A robot charges through nickel-plated brass strips on the outside of a 3 mm plastic panel. Each strip has two M4 studs that pass inward through 7.4 mm holes in the panel. Inside, a cable lug 8.5 mm across and a 7 mm nut go on one stud, a nut alone on the other. The part wanted here sits round the stud and keeps the joint tight and conducting for years, although the plastic creeps; it must carry 4 A and also hold the strip on the panel. Four on each robot make 8,000 a year.

Plastic in a clamped electrical joint relaxes, and the contact then warms. This sleeve takes the clamping force past the panel, with strip, sleeve, lug and nut metal to metal.

It is turned, drilled and parted from C360 brass bar, which cuts freely and conducts well. The body is 7 mm across and 3.2 mm long, with a tolerance of +0.05 and −0 mm. With 0.1 mm of moulding tolerance and 0.05 mm of paint a panel is 3.15 mm thick; a body of the panel's nominal 3 mm stops 0.15 mm short of the strip there, and the nut clamps plastic. At 3.2 mm the body is longer than the thickest panel by at least 0.05 mm. On the thinnest, 2.95 mm with its paint, the strip has at most 0.3 mm of play. The bore is 4.3 mm for the M4 stud. That leaves 24 mm² of brass, and 17.6 mm² at the chamfered end, or 0.23 A/mm² there at 4 A.

A flange, 10 mm across and 1.5 mm thick, overlaps the panel's hole by 1.3 mm all round. It holds the strip on the panel and gives the lug a full seat. A 0.3 mm chamfer leads the body into the hole.

The part in CadQuery (millimetres):

```python
"""Docking sleeve. It passes the panel, so that the nut clamps terminal and strip through metal alone."""

import cadquery as cq

BODY_L = 3.2  # +0.05/-0: longer than the thickest panel, 3.15 with its paint
DOCK_SLEEVE = (4.3, 7, 10, 1.5)

bore, body, rim, t = (DOCK_SLEEVE[0] / 2, DOCK_SLEEVE[1] / 2, DOCK_SLEEVE[2] / 2, DOCK_SLEEVE[3])
sleeve = (
    cq.Workplane("XZ")
    .polyline([(bore, 0), (body - 0.3, 0), (body, 0.3), (body, BODY_L), (rim, BODY_L), (rim, BODY_L + t), (bore, BODY_L + t)])
    .close()
    .revolve(360, (0, 0, 0), (0, 1, 0))
)

result = sleeve
```
